A slanted shaft with a bevel gear at each end runs through a cast robot wrist. It should be built up with its gears and bearings on a bench and then go into the casting as one unit. This part makes that possible. Stations count from the outer face of the first bearing.

- Bearings: two 6004 (42 mm outside, 12 wide), at 0 to 12 mm and 82.4 to 94.4 mm. The first locates the shaft; the second must slide. A spacer 70.4 mm long and 26 mm outside lies between their inner rings.
- Casting: bored 61 mm as far as a shoulder at 5 mm, then 58 mm up to 67 mm. Beyond that it is cored, about 60 mm wide. The unit enters from the first bearing's end.
- The gears are 55 mm across and pass through the 58 mm bore.
- An M6 set screw in the casting, at 73 mm, can lock the part.
- Gear forces reach 2.5 kN.
- 300 a year.

Both bearings need one common axis, deep inside a casting that is hard to bore from two ends. A sleeve turned from C45 hollow bar moves that accuracy onto the lathe.

Outside, a 60.5 mm collar, 5 mm long, stops on the casting's shoulder and fixes the gears' position. Behind it the sleeve is 58.04 mm, a press of 0.04 mm, for 56 mm. It then tapers to 54 mm, so the far end enters freely and only the last 56 mm of the travel need force. The set screw's tip bears on this slimmer end.

Inside, the first seat is 41.98 mm and grips its bearing; the second is 42.02 mm and lets its ring slide. The 35 mm waist between them clears the spacer by 4.5 mm a side and gives both rings a shoulder. It is 70.2 mm long, 0.2 shorter than the spacer, so the outer rings are never clamped against each other. The wall over the far bearing is 6 mm.

The model, in build123d:

```python
"""Slant sleeve. z counts from the apex of the first gear's pitch cone: the outer face of the first bearing, station 0, lies at z = 73."""

import math
from dataclasses import dataclass
from build123d import *

HERE = Location()


@dataclass(frozen=True)
class Ring:
    """Catalogue sizes of a bearing, seal or washer."""

    name: str
    bore: float
    outside: float
    width: float
    grams: float

    @property
    def seat(self):
        return self.outside - PRESS

    @property
    def sliding_seat(self):
        return self.outside + SLIP / 2


@dataclass(frozen=True)
class Bevel:
    """Catalogue bevel gear; z runs from the apex of its pitch cone to the back of its hub."""

    module: float
    teeth: int
    cone: float
    face: float
    bore: float
    hub: float
    boss: float
    front: float
    back: float
    boss_length: float = 2
    lead: float = 0.3


PRESS = 0.02  # a shaft over its bore
SLIP = 0.04  # a spigot under its bore
SHIM = 1  # as drawn; each is picked from 0.5 to 1.5, in steps of 0.05, to set a bevel mesh or a taper bearing's preload
END_PLAY = 0.2  # a short shaft's spacer is so much longer than the housing between its outer rings
BALL_6004 = Ring("deep groove ball bearing 6004 C3", 20, 42, 12, 69)
ANGLE_BEVEL = Bevel(2.5, 20, 22.5, 14, 20, 34, 28, 48, 72)
SLANT_APEX = 170
SLANT_LENGTH = SLANT_APEX * math.sqrt(2)
SLEEVE_D = 58
SLEEVE_SEAT = BALL_6004.seat / 2
SLEEVE_START, SLEEVE_END = ANGLE_BEVEL.back + SHIM, SLANT_LENGTH - ANGLE_BEVEL.back - SHIM
SLANT_SPACER = (SLEEVE_START + BALL_6004.width, SLEEVE_END - BALL_6004.width)
SLANT_SLEEVE = [(SLEEVE_SEAT, SLEEVE_START, 0.5), (30.25, SLEEVE_START, 0.5), (30.25, SLEEVE_START + 5), (SLEEVE_D / 2 + PRESS, SLEEVE_START + 5), (SLEEVE_D / 2 + PRESS, 134), (27, 138), (27, SLEEVE_END, 0.5),
                (BALL_6004.sliding_seat / 2, SLEEVE_END, 0.5), (BALL_6004.sliding_seat / 2, SLANT_SPACER[1] - END_PLAY), (17.5, SLANT_SPACER[1] - END_PLAY), (17.5, SLANT_SPACER[0]), (SLEEVE_SEAT, SLANT_SPACER[0])]


def broken(profile):
    """The corners of a profile; one that is given as (r, z, c) is chamfered by c."""
    points = []
    for k, (r, z, *size) in enumerate(profile):
        if not size:
            points.append((r, z))
            continue
        for other in (profile[k - 1], profile[(k + 1) % len(profile)]):
            share = size[0] / math.dist((r, z), other[:2])
            points.append((r + (other[0] - r) * share, z + (other[1] - z) * share))
    return points


def turned(profile, at=HERE, mode=Mode.ADD):
    """Revolves a profile of (r, z) about the z axis of `at`."""
    with BuildSketch(Plane.XZ) as section:
        Polygon(*broken(profile), align=None)
    revolve(at * section.sketch, Axis(at.position, Plane(at).z_dir), mode=mode)


with BuildPart() as sleeve:
    turned(SLANT_SLEEVE)

result = sleeve.part
```
